A toy robot's left shin and foot are one boot, and this is its outer half. Datum: the knee's axis in the boot's upright joint plane. The thigh's pivot post, 5.5 mm across at the joint plane and 5.8 mm across 13 mm outward, passes through at the knee, between thigh ribs that start 14.2 mm outward. A link's eye, 8.6 mm thick, turns on a 5 x 24 mm pin 17 mm ahead. Two 1 mm motor wires enter at the top, 8.2 mm ahead, and must not pull out. The sole closes the boot 90 mm below, with screws rising at 23.5 mm outward, 34 mm ahead, and at 20.3 mm outward, 36 mm behind. On the sole stand a gearbox and its motor, which reach 21.4 mm outward and up to 59 mm below the knee, and a wheel that reaches 24.6 mm outward. The inner half's screws come 15 mm ahead and 34 mm below the knee, and 19 mm behind and 36 mm below. A coloured insert shows through the front of the shin; its plate, 1.3 mm thick, has its face 21.6 mm ahead, and reaches 9.8 mm outward and from 19 to 50 mm below. A cap is glued on the ankle, 32.5 mm outward, with two 3 mm pegs 10 mm behind, 66 and 80 mm below. The leg carries 7 N; 100,000 a year.

The gearbox and wheel set the boot's width: the foot reaches about 31 mm outward and is 110 mm long, with a 2 mm wall. It is moulded in ABS and drawn sideways from the joint plane, as are its knee and link details. The pilots for the sole's screws run across this draw, and need a slide from below.

The knuckle is 14 mm thick on this side, 0.2 mm clear of the thigh's ribs. Its bore, 6 mm across in the knuckle's 2 mm wall, runs on the pivot post with 0.2 mm of play. The link pin's hole narrows to 4.92 mm at its blind end, so the pin slides in easily and then grips. A rib over the front of the knee covers the link's eye.

A groove 0.4 mm deep takes the outer side of both wires, and the inner half's designer is asked for a groove of the same depth, so the closed boot squeezes each wire by 0.2 mm. Two grooves 0.5 mm deep would leave the wires just their own thickness, and a tug would slide them through to the solder. A pull test must still show that no tug reaches the solder. Two lugs with 2.05 mm pilots take the sole's screws, and two posts take those from the inner half. Openings in the shin, with ribs behind them, trap a coloured insert without glue.

CAD program (CadQuery, mm):

```python
"""Left boot outer. The origin lies on the ground in the joint plane, 97 below the knee's axis and 6 ahead of it; x points outward, y back and z up."""

import math
import cadquery as cq

KNEE_Z = 97
LEG_Y = 6
WALL, RIB, RELIEF = 2, 1.3, 0.8
DRAFT, LEAN, END_DRAFT = 0.7, 2, 1  # ribs and bosses, shell sides, shell ends
PLAY = 0.2  # between mouldings that run on each other
PILOT_D, PILOT_DEEP, POST_D = 2.05, 18, 5.5
STUB_D, STUB_H = 4.2, 1.2  # each post pilots in its well
PEG_HOLE = 3.1
DEEP = 50  # reaches through any half shell
FRONT = cq.Plane.named("XZ")
SIDE = cq.Plane.named("YZ")
CAP_PEGS = 7
LEAD_D = 1
LEAD_PINCH = 0.2  # the two halves together squeeze each wire by this
LINK_GAP = 17
SHAFT_D = 5
LINK_Y = LEG_Y - LINK_GAP
LINK_PIN_L = 24
LINK_HUB = 8.6
LEAD_Y = -2.2
KNEE_NOSE, KNEE_NOSE_H = ((-15, 78), (26.5, 78), (26.5, 105, 7), (-15, 105, 7)), 14  # the boot's knuckle inside the thigh
KNEE_CAP, KNEE_CAP_H = ((-17.6, 83.6), (-10, 83.6), (-10, 101), (-17.6, 101)), 6.7  # the rib in the knee's gap, which covers the link's eye
SHIN = ((12, -21, 46, 29.3, 29.3, 2.8), (30, -20.5, 44, 29.3, 29.3, 2.8), (45, -19.3, 40, 27.8, 27.8, 2.8), (60, -19, 35, 25.8, 25.8, 2.8), (74, -20.3, 30.5, 23, 23, 2.8),
        (81, -21, 29, 21.5, 21.5, 2.8), (85, -17.5, 28, 20.5, 20.5, 2.8))
FOOT = ((7, -60, 50, 31.3, 31.3, (2.9, 5)), (14, -59.3, 49.5, 31, 31, (2.9, 5)), (22, -55.5, 47, 29.5, 29.5, (2.8, 4.4)), (30, -48.5, 41, 26.5, 26.5, (2.7, 3.4)),
        (38, -38, 34, 22, 22, (2.6, 2.8)), (44, -26, 27, 16.5, 16.5, (2.5, 2.5)), (48.5, -12, 18, 9, 9, (2.4, 2.4)))
CALF_RIBS = (((13.5, 80), (10.5, 72, 20), (0, 61), (3, 60), (14, 69, 20), (19, 80)), ((19.5, 73), (12.5, 60.5, 20), (0, 53), (3, 50.5), (15.5, 56, 20), (23, 71.5)))  # on the side of each shin
BOOT_SCREWS = ((-9, 63), (25, 61))
ANKLE, ANKLE_D, ANKLE_H = (16, 24), 26, 32.5
SHIN_BARS = ((71, 77, 8.7, 8.7), (61.8, 67.6, 8.7, 8.7), (48, 58.3, 5.5, 8.2))  # from, to, half width below and above
SHIN_PLATE_Y, SHIN_PLATE_T = -15.6, 1.3
SOLE_TOP = FOOT[0][0]
SOLE_SCREWS = ((23.5, -28), (20.3, 42))


def tan(angle):
    return math.tan(math.radians(angle))


def both(corners):
    """A whole outline from its right half."""
    return (*corners, *((-c[0], *c[1:]) for c in reversed(corners) if c[0]))


def rectangle(u0, u1, v0, v1):
    return (u0, v0), (u1, v0), (u1, v1), (u0, v1)


def outline(corners, grow=0):
    """A closed outline through corners (u, v, radius), grown outward."""
    spots = [cq.Vector(*c[:2]) for c in corners]
    way = math.copysign(1, sum(a.cross(b).z for a, b in zip(spots, spots[1:] + spots[:1])))
    ends = []
    for k, corner in enumerate(corners):
        a, b = (spots[k] - spots[k - 1]).normalized(), (spots[(k + 1) % len(spots)] - spots[k]).normalized()
        turn = math.atan2(a.cross(b).z, a.dot(b))
        tip = spots[k] + cq.Vector(a.y + b.y, -a.x - b.x) * (way * grow / (1 + a.dot(b)))
        if len(corner) > 2 and corner[2]:
            radius = max(corner[2] + math.copysign(1, turn * way) * grow, 0.1)
            leg = radius * math.tan(abs(turn) / 2)
            ends.append((tip - a * leg, tip + (b - a).normalized() * (radius * (1 / math.cos(turn / 2) - 1)), tip + b * leg))
        else:
            ends.append((tip,))
    edges = []
    for here, there in zip(ends, ends[1:] + ends[:1]):
        if len(here) > 1:
            edges.append(cq.Edge.makeThreePointArc(*here))
        edges.append(cq.Edge.makeLine(here[-1], there[0]))
    return cq.Wire.assembleEdges(edges)


def slab(corners, h0, h1, at=SIDE, draft=DRAFT, grow=0):
    """A drafted extrusion: the outline at h0, growing by the draft on its way to h1."""
    levels = (h0, grow), (h1, grow + abs(h1 - h0) * tan(draft))
    return cq.Solid.makeLoft([outline(corners, g).moved(cq.Location(at) * cq.Location((0, 0, h))) for h, g in levels], True)


def peg(spot, d, h0, h1, at=SIDE, draft=DRAFT):
    """A drafted cylinder: d across at h0, growing by the draft on its way to h1."""
    foot, long = cq.Plane(at.toWorldCoords((*spot, h0)), at.xDir + at.yDir * 0.7, at.zDir * (h1 - h0)), abs(h1 - h0)
    solid = cq.Solid.makeCone(d / 2, d / 2 + long * tan(draft), long) if draft else cq.Solid.makeCylinder(d / 2, long)
    return solid.moved(cq.Location(foot))


def spun(corners, at, turn=0):
    """Corners (radius, height) revolved about the plane's normal."""
    solid = cq.Workplane("XZ").polyline(corners).close().revolve(360, (0, 0), (0, 1))
    return solid.rotate((0, 0, 0), (0, 0, 1), turn).val().moved(cq.Location(at))


def group(shapes):
    return cq.Workplane().newObject(shapes)


def running(steps):
    """The distance run at each point, from the steps between them."""
    run = [0]
    for step in steps:
        run.append(run[-1] + step)
    return run


def spaced(points, run, count):
    """Points at even distances along the given ones."""
    out = []
    for s in (run[-1] * k / count for k in range(count + 1)):
        k = min(sum(r <= s for r in run), len(run) - 1)
        out.append([p + (q - p) * (s - run[k - 1]) / (run[k] - run[k - 1]) for p, q in zip(points[k - 1], points[k])])
    return out


def eased(rows):
    """Close rows on curves that pass through the given ones and never overshoot them."""
    flat = [(*r[:5], *(r[5] if isinstance(r[5], tuple) else (r[5], r[5]))) for r in rows]
    steps = [math.hypot(b[0] - a[0], max(abs(q - p) for p, q in zip(a[1:5], b[1:5]))) for a, b in zip(flat, flat[1:])]
    rates = [[(q - p) / h for p, q in zip(a, b)] for a, b, h in zip(flat, flat[1:], steps)]
    slopes = [rates[0], *([2 * p * q / (p + q) if p * q > 0 else 0 for p, q in zip(a, b)] for a, b in zip(rates, rates[1:])), rates[-1]]
    out = []
    for k, h in enumerate(steps):
        for t in (i / round(h * 5) for i in range(round(h * 5))):
            out.append([(1 + 2 * t) * (1 - t) ** 2 * a + t * (1 - t) ** 2 * h * p + t * t * (3 - 2 * t) * b + t * t * (t - 1) * h * q for a, b, p, q in zip(flat[k], flat[k + 1], slopes[k], slopes[k + 1])])
    return [*out, list(flat[-1])]


def row_at(close, v):
    return min(close, key=lambda r: abs(r[0] - v))


def stations(rows, wall, ends):
    """Evenly spaced rows of the surface that lies a wall's thickness inside the given one."""
    close = eased(rows)
    low, high = (close[k][0] + way * max(wall, 0) * (end == "shut") for k, way, end in zip((0, -1), (1, -1), ends))
    if wall:
        inner, pick = [], min if wall > 0 else max
        for r in ([low, *row_at(close, low)[1:]], *(r for r in close if low + 0.02 < r[0] < high - 0.02), [high, *row_at(close, high)[1:]]):
            near = [(q, math.copysign(math.sqrt(wall ** 2 - (q[0] - r[0]) ** 2), wall)) for q in close if abs(q[0] - r[0]) < abs(wall)]
            inner.append([r[0], *(way * pick(way * q[i] - t for q, t in near) for i, way in ((1, -1), (2, 1), (3, 1), (4, 1))), *r[5:]])
        close = [r for r in inner if min((r[2] - r[1]) / 2, r[3], r[4]) > 1.5]
        for k, way, end in zip((0, len(close) + 1), (-1, 1), ends):
            if end != "shut" and wall > 0:
                last = close[min(k, len(close) - 1)]
                close[k:k] = [[last[0] + way * 7, *last[1:]]]
    run = running(math.hypot(b[0] - a[0], max(abs(q - p) for p, q in zip(a[1:5], b[1:5]))) for a, b in zip(close, close[1:]))
    return spaced(close, run, min(max(round(run[-1] / 3.6), 10), 26))


def arch(row, past, lean):
    """Points (u, h) over one half of a section, which is a superellipse that leans in by the draft."""
    _, u0, u1, high, _, n0, n1 = row
    middle, half = (u0 + u1) / 2, (u1 - u0) / 2
    inward = min(tan(lean) * high, 0.5 * half)
    fine = []
    for k in range(201):
        c, s, power = math.cos(k * math.pi / 200), math.sin(k * math.pi / 200) * (0 < k < 200), 2 / (n1 if k < 100 else n0)
        fine.append((middle + (half - inward * s ** power) * math.copysign(abs(c) ** power, c), high * s ** power))
    fine = [(u1 + past * inward / high, -past), *fine, (u0 - past * inward / high, -past)]
    run = running(math.dist(a, b) for a, b in zip(fine, fine[1:]))
    tangents = [(-inward / math.hypot(inward, high) * run[-1] / 16, way * high / math.hypot(inward, high) * run[-1] / 16) for way in (1, -1)]
    return spaced(fine, run, 16), tangents


def body(rows, wall, ends):
    """A smooth loft through rows, a wall's thickness inside them: the half on the outer side of the parting plane and a little past it.
    An end is "shut" or "open", both with draft, or "flat": open and square."""
    laid, wires = stations(rows, wall, ends), []
    for k, row in enumerate(laid):
        t = (row[0] - laid[0][0]) / (laid[-1][0] - laid[0][0])
        shear = tan(END_DRAFT) * ((1 - t) * (ends[0] != "flat") - t * (ends[1] != "flat"))
        before, after = laid[max(k - 1, 0)], laid[min(k + 1, len(laid) - 1)]
        steep = min(math.hypot(1, max(abs(after[i] - before[i]) for i in (1, 2)) / (after[0] - before[0])), 2)
        spots, tangents = arch(row, 0.5 + 0.2 * max(wall, -1.5), LEAN * steep)
        points = [cq.Vector(u, row[0] + shear * h, h) for u, h in spots]
        curve = cq.Edge.makeSpline(points, tangents=[cq.Vector(u, shear * h, h) for u, h in tangents], parameters=list(range(17)), scale=False)
        wires.append(cq.Wire.assembleEdges([curve, cq.Edge.makeLine(points[-1], points[0])]).moved(cq.Location(SIDE)))
    return cq.Solid.makeLoft(wires)


def depth(laid, spot):
    """How far the loft's surface through the laid rows stands from the parting plane over a spot."""
    h = 0
    for _ in range(2):
        v = spot[1] - tan(END_DRAFT) * h * (1 - 2 * (spot[1] - laid[0][0]) / (laid[-1][0] - laid[0][0]))
        k = min(max(sum(r[0] <= v for r in laid), 1), len(laid) - 1)
        _, u0, u1, high, _, n0, n1 = (p + (q - p) * (v - laid[k - 1][0]) / (laid[k][0] - laid[k - 1][0]) for p, q in zip(laid[k - 1], laid[k]))
        across, n = abs(spot[0] - (u0 + u1) / 2), n1 if 2 * spot[0] > u0 + u1 else n0
        steep = min(math.hypot(1, max(abs(laid[k][i] - laid[k - 1][i]) for i in (1, 2)) / (laid[k][0] - laid[k - 1][0])), 2)
        inward = tan(LEAN * steep) * high
        h = high * sum(((u1 - u0) / 2 - inward * t / 1000) * (1 - (t / 1000) ** n) ** (1 / n) >= across for t in range(999)) / 1000
    return h


def bevelled(rows, corners, proud, bevel):
    """A prism whose sides are bevelled where they cross from the loft's surface to one that stands proud of it."""
    wires = []
    for grow, level, h in ((1.3, None, 2), (1, 0.3, 0), (-1, -proud - 0.3, 0), (-1.3, None, DEEP)):
        laid = None if h else stations(rows, level, ("shut", "shut"))
        edges = []
        for edge in outline(corners, grow * bevel).Edges():
            spots = [edge.positionAt(k / 6) for k in range(7)]
            points = [SIDE.toWorldCoords((p.x, p.y, h or depth(laid, (p.x, p.y)))) for p in spots]
            edges.append(cq.Edge.makeSpline(points, parameters=list(range(7))))
        wires.append(cq.Wire.assembleEdges(edges))
    return cq.Solid.makeLoft(wires, True)


def post(spot):
    """A screw post with its pilot hole, from its top to the wall."""
    return peg(spot, POST_D, 0, DEEP).cut(peg(spot, PILOT_D, 0, PILOT_DEEP, draft=-0.6))


def stub(spot):
    """The post's pilot, with a lead-in outside."""
    r, hole = STUB_D / 2, PILOT_D / 2
    corners = (hole, 0), (r, 0), (r, STUB_H - 0.3), (r - 0.2, STUB_H), (hole, STUB_H)
    return spun(corners, cq.Plane(SIDE.toWorldCoords((*spot, 0)), normal=(-1, 0, 0)))


SHIN_ENDS = ("open", "shut")
FOOT_ENDS = ("flat", "shut")


def disc(spot, d, h0, h1, wall=0):
    """A joint's round boss, or the room in it."""
    r = d / 2 - wall
    corners = (0, h0 - wall), (r, h0 - wall), (r - 0.3, h1 - wall - 1), (r - 1, h1 - wall), (0, h1 - wall)
    return spun(corners, cq.Plane(SIDE.toWorldCoords((*spot, 0)), normal=(1, 0, 0)), turn=25)


def cap_holes(spot, h):
    return [peg((spot[0], spot[1] + v), PEG_HOLE, h - 2.6, h + 1, draft=0) for v in (-CAP_PEGS, CAP_PEGS)]


BOOT_KNEE, BOOT_LINK, NOSE_TOP = (LEG_Y, KNEE_Z), (LINK_Y, KNEE_Z), KNEE_NOSE[2][1]


def shin_bars(h0, h1, grow):
    return [slab(both(((0, low - 0.15), (below, low, 0.8), (above, high, 0.8), (0, high + 0.15))), h0, h1, FRONT, -END_DRAFT, grow)
            for low, high, below, above in SHIN_BARS]


def boot_room():
    nose = slab(KNEE_NOSE, -1.5, KNEE_NOSE_H - WALL, draft=-END_DRAFT, grow=-WALL)
    cap = slab(KNEE_CAP, -1.5, KNEE_CAP_H - WALL, draft=-END_DRAFT, grow=-0.9 * WALL)
    return (
        cq.Workplane(obj=body(FOOT, WALL, FOOT_ENDS))
        .union(body(SHIN, WALL, SHIN_ENDS))
        .union(group([nose, cap, disc(ANKLE, ANKLE_D, 20, ANKLE_H, WALL)]))
    )


def boot_openings():
    """For the link, for the lead, which the two halves grip, and for the shin insert."""
    link = slab(rectangle(KNEE_CAP[0][0] + 1.8, LINK_Y + 5.8, KNEE_Z, NOSE_TOP + 0.5), LINK_HUB / 2 + 0.3, -1)
    grip = slab(rectangle(LEAD_Y - 1.1 * LEAD_D, LEAD_Y + 1.1 * LEAD_D, NOSE_TOP - 3, NOSE_TOP + 0.5), (LEAD_D - LEAD_PINCH) / 2, -1)
    return [link, grip, *shin_bars(-SHIN_PLATE_Y + 0.5, 25, 0.1)]


def sole_pilots():
    return [peg(spot, PILOT_D, SOLE_TOP - 1, SOLE_TOP + 6.4, cq.Plane.named("XY"), 0) for spot in SOLE_SCREWS]


def boot():
    relief = body(SHIN, -RELIEF, SHIN_ENDS)
    half = (
        cq.Workplane(obj=body(FOOT, 0, FOOT_ENDS))
        .union(body(SHIN, 0, SHIN_ENDS))
        .union(group([relief.intersect(bevelled(SHIN, corners, RELIEF, 0.5)) for corners in CALF_RIBS]))
        .union(group([
            slab(KNEE_NOSE, -1, KNEE_NOSE_H, draft=-END_DRAFT),
            slab(KNEE_CAP, -1, KNEE_CAP_H, draft=-END_DRAFT),
            disc(ANKLE, ANKLE_D, 22, ANKLE_H),
        ]))
    )
    lugs = [slab(rectangle(y - 2.5, y + 2.5, SOLE_TOP - 2, SOLE_TOP + 7.5), x - 2.6, DEEP) for x, y in SOLE_SCREWS]  # for the sole's screws
    keeper_y = SHIN_PLATE_Y + SHIN_PLATE_T + 0.25
    keeper = [slab(rectangle(keeper_y, keeper_y + RIB, *ends), 4, DEEP) for ends in ((50, 57), (69, 77))]  # behind the shin insert
    link_post = peg(BOOT_LINK, SHAFT_D + 3.2, LINK_HUB / 2 + PLAY, DEEP)
    half = half.cut(boot_room().cut(group([*(post(s) for s in BOOT_SCREWS), *lugs, *keeper, link_post])))

    pivot = peg(BOOT_KNEE, POST_D + PLAY, 0, DEEP)
    link_pin = peg(BOOT_LINK, SHAFT_D - 0.08, LINK_PIN_L / 2 + 0.2, 0, draft=0.55)
    half = half.cut(group([*boot_openings(), *sole_pilots(), pivot, link_pin, *cap_holes(ANKLE, ANKLE_H)]))

    outer = cq.Workplane(origin=(0, 0, SOLE_TOP + 0.001)).box(60, 200, 150, centered=(False, True, False))
    return half.intersect(outer).union(group([stub(s) for s in BOOT_SCREWS]))


result = boot()
```
